A ribbed belt drives a band saw, and a roller pressing on its back keeps it tight. This shaft carries the roller on a sliding steel carrier. Distances are from the roller's rear end.

- The roller is 42 mm long. A 6001 bearing (12 x 28 x 8 mm) sits flush in each end.
- The carrier's front face is 1 mm behind the roller. The carrier is 16 mm thick, with a 12 mm bore through it, and slides 0.2 mm in front of a steel wall.
- The belt runs 10 or 32 mm in front, depending on the speed chosen, and presses with about 100 N.
- A wheel's spokes turn about 50 mm in front.
- The roller must stay in place along the shaft and come off for new bearings.
- The shaft itself does not turn. Dry, dusty housing.
- Yearly need: 1,500.

At 100 N the belt asks little of a 12 mm shaft. On the outer track the lever to the carrier is 33 mm, and 3.3 N m on that diameter is only 19 MPa. Free-cutting steel is therefore strong enough, and it turns quickly. The shaft is zinc plated.

The tail is 12.035 mm in diameter and is pressed into the carrier's 12 mm bore, so no screw can work loose. It goes in 15 mm and stops 1 mm short of the carrier's back, where a longer tail could scrape the wall.

A collar 16 mm in diameter and 1 mm thick keeps the turning roller off the carrier. It is small enough to touch only the bearing's inner ring. Beyond the 42 mm seat, a groove 11.5 mm in diameter takes a circlip, which holds the roller and lets it come off again. The shaft ends 45 mm in front of the roller's rear end, about 5 mm clear of the spokes.

The model, in CadQuery:

```python
"""Idler shaft. Its tail is pressed into the carrier, H7/s6."""

import cadquery as cq

IDLER_TIGHT = 0.035
IDLER_W = 42
CARRIER_T = 16
CLIP_GROOVE = 1.15


def turned(profile):
    """Corners (r, z) revolved about z."""
    return cq.Workplane("XZ").polyline(profile).close().revolve(360, (0, 0, 0), (0, 1, 0))


def shank(d, length, lead=0.5):
    return [(0, -length), (d / 2 - lead, -length), (d / 2, lead - length)]


tail, end = 12 + IDLER_TIGHT, IDLER_W + CLIP_GROOVE
result = turned([*shank(tail, CARRIER_T), (tail / 2, -1), (8, -1), (8, 0), (6, 0), (6, IDLER_W), (5.75, IDLER_W),
                 (5.75, end), (6, end), (6, end + 1.5), (5.5, end + 2), (0, end + 2)])
```
